Two bumpers, left and right, guard the flat front wall of a hired-out indoor robot. Datum: the wall's face, the robot's middle plane, the deck's top.

- Load: 13 kg at 0.6 m/s, 2.3 J, on one bumper.
- Threads in the wall: M3, 33.5 mm from the middle, 9 and 49 below the deck's top.
- Screws from inside the wall: M3, 108 from the middle, 9 and 29 below the deck's top; they need threads in the bumper. Their holes in the wall are slots, 3.4 high and 5.4 wide, for the scatter of folds.
- A range finder at the middle reads only from 38 in front of the wall; a flat obstacle must be stopped before that. Keep 20 each side of the middle open for it.
- Stay within the chassis side, 126 from the middle, and the deck's top; reach at most 65 forward and 65 down.
- 400 a year, both sides together.

A folded strip that closes on the wall makes a stiff loop from very little steel. It is DC01, 1.2 mm thick and 58 mm high, laser-cut, folded five times and powder coated.

The nose stands 56.5 mm forward, which keeps a flat obstacle about 19 mm outside the range finder's blind zone. Its flat runs from 91 to 106 mm off the middle. Outside that, a 45° corner leads to the chassis side. Inside, a slanting leg runs back to a tab that ends 24 mm from the middle.

The outer end turns in behind the pocket and carries self-clinching nuts. It has three nut holes at 20 mm pitch, symmetrical about mid-height, so the same piece turned over serves the other side; only the upper two get nuts. Two 5 mm holes in the 45° face lie close to its bends and are drilled, since folding would pull them oval.

The model, in build123d:

```python
"""Bumper. The right one; turned over, it is the left one.

The robot faces -x. The wall's face lies at x = -40, the robot's middle plane at y = 0 and the deck's top at z = 29.
"""

from build123d import *

SHEET = 1.2  # chassis and brackets
CLEAR = {3: 3.4, 4: 4.5, 5: 5.5, 6: 6.6}  # clearance holes, ISO 273
CLINCH = {3: (4.2, 6.3, 1.5), 4: (5.4, 7.9, 2), 6: (8.7, 11, 4)}  # self-clinching nuts: hole, body, height
FRONT = -40
HALF = 126
EYE_PITCH = 20
BUMPER_H, BUMPER_NOSE = 58, -96.5
BUMPER_TAB = (24, 42)  # the tab at the middle: its edge and its bend
BUMPER_FLAT = (91, 106)  # the flat of the nose; the corner beyond it is cut at 45 degrees
BUMPER_RETURN = 101  # edge of the tab inside the pocket
BUMPER_SCREW_Y, BUMPER_NUT_Y, BUMPER_SCREW_PITCH = 33.5, 108, 40
BUMPER_CORNER = (BUMPER_NOSE + HALF - BUMPER_FLAT[1], HALF)
BUMPER_SLANT = Plane(((BUMPER_NOSE + BUMPER_CORNER[0]) / 2, (BUMPER_FLAT[1] + HALF) / 2), (1, 1, 0), (1, -1, 0))
BUMPER_EYE_D = 5


def bent_section(path, thick):
    """Section of a bent strip. The path runs along one face; the metal lies to its left."""
    path = [Vector(*p) for p in path]
    ways = [(b - a).normalized() for a, b in zip(path, path[1:])]
    lefts = [Vector(-w.Y, w.X) for w in (ways[0], *ways, ways[-1])]
    back = [p + (m + n) * (thick / (1 + m.dot(n))) for p, m, n in zip(path, lefts, lefts[1:])]
    with BuildSketch() as section:
        Polygon(*path, *back[::-1], align=None)
        for near, far, a, b in zip(path[1:], back[1:], ways, ways[1:]):
            inside, outside = (far, near) if a.cross(b).Z > 0 else (near, far)
            fillet(section.vertices().sort_by_distance(inside)[0], thick)
            fillet(section.vertices().sort_by_distance(outside)[0], 2 * thick)
    return section.sketch


nose = [(BUMPER_NOSE, y) for y in BUMPER_FLAT[::-1]]
with BuildPart() as bumper:
    section = bent_section([(FRONT, BUMPER_RETURN), (FRONT, HALF), BUMPER_CORNER, *nose, *[(FRONT - SHEET, y) for y in BUMPER_TAB[::-1]]], SHEET)
    extrude(section, BUMPER_H / 2, both=True)
    with BuildSketch(Plane.YZ.offset(FRONT)):
        with Locations((BUMPER_SCREW_Y, 0)):
            with GridLocations(0, BUMPER_SCREW_PITCH, 1, 2):
                Circle(CLEAR[3] / 2)
        with Locations((BUMPER_NUT_Y, 0)):  # whichever way up it is, the upper two take nuts
            with GridLocations(0, BUMPER_SCREW_PITCH / 2, 1, 3):
                Circle(CLINCH[3][0] / 2)
    extrude(amount=-SHEET, mode=Mode.SUBTRACT)
    with BuildSketch(BUMPER_SLANT):
        with GridLocations(EYE_PITCH, 0, 2, 1):
            Circle(BUMPER_EYE_D / 2)
    extrude(amount=SHEET, mode=Mode.SUBTRACT)

result = bumper.part
```
